A thermal camera and a camcorder, 0.7 kg together, ride side by side on a 25 mm cross tube in a drone's tilting cradle, and this part is their floor. Taking the tube's middle as origin, x along the view and y along the tube, four split clamps stand at y = −68, −39, 1 and 51 mm with M3 bolts at x = ±16 mm; the cameras' 1/4-20 sockets, 6 mm deep, lie at x = −39 mm and y = −52 and 18 mm, above 4 mm rubber pads of 36 × 30 mm, and each camera must move 10 mm forward or back to balance the cradle. Cables are tied down behind the cameras; the part works outdoors, and 100 are made in a year.

The cameras weigh 6.9 N and their screws stand up to 33 mm behind the rear clamp bolts, so the bending there is only 228 N mm. Over about 116 mm of width that is 3 MPa. I therefore choose 2 mm phenolic laminate, drilled and routed, for its low mass.

The thickness also fits the screws. One that is 11 mm long passes 2 mm of plate and 4 mm of rubber, and enters the socket by 5 of its 6 mm.

Two 6.5 mm slots, 20 mm between end centres, give the screws 10 mm of movement each way. To go forward more than 2 mm (thermal camera) or 5 mm (camcorder), a pad needs notches round bolt heads. The plate reaches 85 mm back, so that the pads stay supported when the cameras move back and two 4 mm holes for cable ties fit behind them. Windows between the clamps and between the cameras take out material that carries little.

CAD program (FreeCAD, mm):

```python
"""Camera plate. The cradle tube runs along y under the origin."""

import FreeCAD as App
import Part
from FreeCAD import Vector

PLATE = 2
M3_HOLE = 3.2
CLAMP_H = 18
BOLT_Y = 16
FACE = CLAMP_H + PLATE  # from a tube's axis to the outside of a plate on its clamp
CAMERA_CLAMPS = (-68, -39, 1, 51)
CAMERA_SCREW_X = -39
CAMERA_PLATE_BACK = -85
CAMERA_TIES = [(CAMERA_PLATE_BACK + 2.5, y) for y in (-30, -64)]
THERMAL_Y = -52
DAYLIGHT_Y = 18


def holes(points, d=M3_HOLE):
    return [Part.makeCylinder(d / 2, PLATE, Vector(x, y, 0)) for x, y in points]


def rounded(x, y, length, width, radius):
    """A block centred on x, y with its upright edges rounded."""
    box = Part.makeBox(length, width, PLATE, Vector(x - length / 2, y - width / 2, 0))
    return box.makeFillet(radius, [e for e in box.Edges if e.BoundBox.ZLength > PLATE / 2])


def slot(x, y, separation, width):
    """A slot along x, centred on x, y."""
    a, r = separation / 2, width / 2
    edges = [
        Part.LineSegment(Vector(x - a, y - r, 0), Vector(x + a, y - r, 0)),
        Part.Arc(Vector(x + a, y - r, 0), Vector(x + a + r, y, 0), Vector(x + a, y + r, 0)),
        Part.LineSegment(Vector(x + a, y + r, 0), Vector(x - a, y + r, 0)),
        Part.Arc(Vector(x - a, y + r, 0), Vector(x - a - r, y, 0), Vector(x - a, y - r, 0)),
    ]
    return Part.Face(Part.Wire([e.toShape() for e in edges])).extrude(Vector(0, 0, PLATE))


left, right = CAMERA_CLAMPS[-1] + 5, CAMERA_CLAMPS[0] - 5
plate = rounded((FACE + CAMERA_PLATE_BACK) / 2, (left + right) / 2, FACE - CAMERA_PLATE_BACK, left - right, 4)

cuts = holes([(x, y) for y in CAMERA_CLAMPS for x in (-BOLT_Y, BOLT_Y)])
for y in (THERMAL_Y, DAYLIGHT_Y):
    cuts.append(slot(CAMERA_SCREW_X, y, 20, 6.5))  # the cameras slide to trim the tilt axis's balance
for a, b in zip(CAMERA_CLAMPS, CAMERA_CLAMPS[1:]):
    cuts.append(rounded(0, (a + b) / 2, 26, b - a - 12, 4))
cuts.append(rounded(CAMERA_SCREW_X - 11, (THERMAL_Y + DAYLIGHT_Y) / 2, 42, 30, 4))
cuts += holes([(x + 4.5, y) for x, y in CAMERA_TIES], 4)  # for cable ties

result = plate.cut(cuts)
Part.show(result)
```
